A motor's signal plug must never feel its cable being pulled. Design the bracket that holds the cable beside the motor.

Datum: the drive's vertical axis and the underside of its flange, 76 across. Below the flange a round body 52 across goes down 57, then a motor 36 across, whose plug faces down at 172. Above the flange the housing stays 76 across, and the 6 mm cable climbs past it on the +x side. The cable's jacket starts 164 below the datum.

Four M5 screws, heads down, hold the flange on a 64 circle at 45° to x. They can spare up to 3 mm of length for your part. Two 10 mm key holes in the body, 13 and 43 below the datum on the +x side, must stay reachable.

Room air, hand forces only, 60 a year.

Since the four screws are already there, the bracket hangs on them and needs no fixing of its own. It is an angle of 2 mm 304 sheet, laser cut with one bend, and tumbled so that no burr cuts the cable.

The foot is 64 wide and 72 long. Its eye of 53 slips over the 52 body, and four 5.5 holes take the screws.

The leg's outer face stands 40 from the axis. The face clears the 76 housing by 2, and a 6 mm cable on it, 17 off the centre line, by 5.2. The leg is 145 long and has three pairs of 4.5 holes for ties, 22, 77 and 132 below the flange. With three ties, a pull from above is spent before the plug.

The cable runs 17 to one side of the leg's centre line. That leaves the middle free for two 10 mm holes in line with those in the body, so the key passes through both.

CAD program (FreeCAD, mm):

```python
"""Cable stay. The flange's underside is z = 0 and the drive's axis stands at y = 40; the brief's +x is -y here."""

import FreeCAD as App
import Part
from FreeCAD import Vector
from math import cos, radians, sin

FLOOR_T = 30
WEB = 3.9
SEAL_L = 110
BELL_H = 65
BELL_FLANGE_T = 8
BELL_PCD = 64
BELL_HOLE = 5.5
BELL_KEY_HOLE, BELL_KEY_Z = 10, (14, 44)
MOTOR_L = 115
STAY_X = 40
STAY_W = 64
STAY_H = 145
STAY_EYE = 53
STAY_CABLE_Y = 17
TIES_Z = range(40, 151, 55)
TIE_HOLE = 4.5
TIE_PITCH = 10
BRACKET_T = 2
BRACKET_CORNER = 4
DECK = MOTOR_L + BELL_H + SEAL_L + WEB + FLOOR_T  # top of the floor that the drive hangs from, above the motor's plug
UNDER = DECK - FLOOR_T
SEAL_Z = UNDER - WEB
MOTOR_Z = SEAL_Z - SEAL_L - BELL_H
STAY_Z = MOTOR_Z + BELL_H - BELL_FLANGE_T


def polar(r, angle):
    return r * cos(radians(angle)), r * sin(radians(angle))


def circle(r, n, start=0):
    return [polar(r, start + 360 * k / n) for k in range(n)]


BELL_AT = circle(BELL_PCD / 2, 4, 45)


def bracket(width, foot, height, foot_holes, leg_holes):
    """An angle of sheet with its heel on the x axis: the foot runs along +y, and the leg hangs down."""
    def point(y, z):
        return Vector(-width / 2, y, z)

    outer = 2 * BRACKET_T  # bend radii
    inner = outer - BRACKET_T
    outer_y, outer_z = polar(outer, 135)
    inner_y, inner_z = polar(inner, 135)
    profile = Part.Wire([
        Part.LineSegment(point(foot, 0), point(outer, 0)).toShape(),
        Part.Arc(point(outer, 0), point(outer + outer_y, outer_z - outer), point(0, -outer)).toShape(),
        Part.LineSegment(point(0, -outer), point(0, -height)).toShape(),
        Part.LineSegment(point(0, -height), point(BRACKET_T, -height)).toShape(),
        Part.LineSegment(point(BRACKET_T, -height), point(BRACKET_T, -outer)).toShape(),
        Part.Arc(point(BRACKET_T, -outer), point(outer + inner_y, inner_z - outer), point(outer, -BRACKET_T)).toShape(),
        Part.LineSegment(point(outer, -BRACKET_T), point(foot, -BRACKET_T)).toShape(),
        Part.LineSegment(point(foot, -BRACKET_T), point(foot, 0)).toShape(),
    ])
    angle = Part.Face(profile).extrude(Vector(width, 0, 0))

    # the only edges as short as the sheet is thick are at the free corners
    corners = [e for e in angle.Edges if abs(e.Length - BRACKET_T) < 1e-6]
    angle = angle.makeFillet(BRACKET_CORNER, corners)

    for (x, y), d in foot_holes:
        angle = angle.cut(Part.makeCylinder(d / 2, BRACKET_T, Vector(x, y, 0), Vector(0, 0, -1)))
    for (x, z), d in leg_holes:
        angle = angle.cut(Part.makeCylinder(d / 2, BRACKET_T, Vector(x, 0, z), Vector(0, 1, 0)))
    return angle


def stay_sizes():
    keys = [((0, MOTOR_Z + z - STAY_Z), BELL_KEY_HOLE) for z in BELL_KEY_Z]
    ties = [((STAY_CABLE_Y + side * TIE_PITCH / 2, z - STAY_Z), TIE_HOLE) for z in TIES_Z for side in (1, -1)]
    return STAY_W, STAY_X + STAY_W / 2, STAY_H, [*[((x, STAY_X + y), BELL_HOLE) for x, y in BELL_AT], ((0, STAY_X), STAY_EYE)], keys + ties


result = bracket(*stay_sizes())
Part.show(result)
```
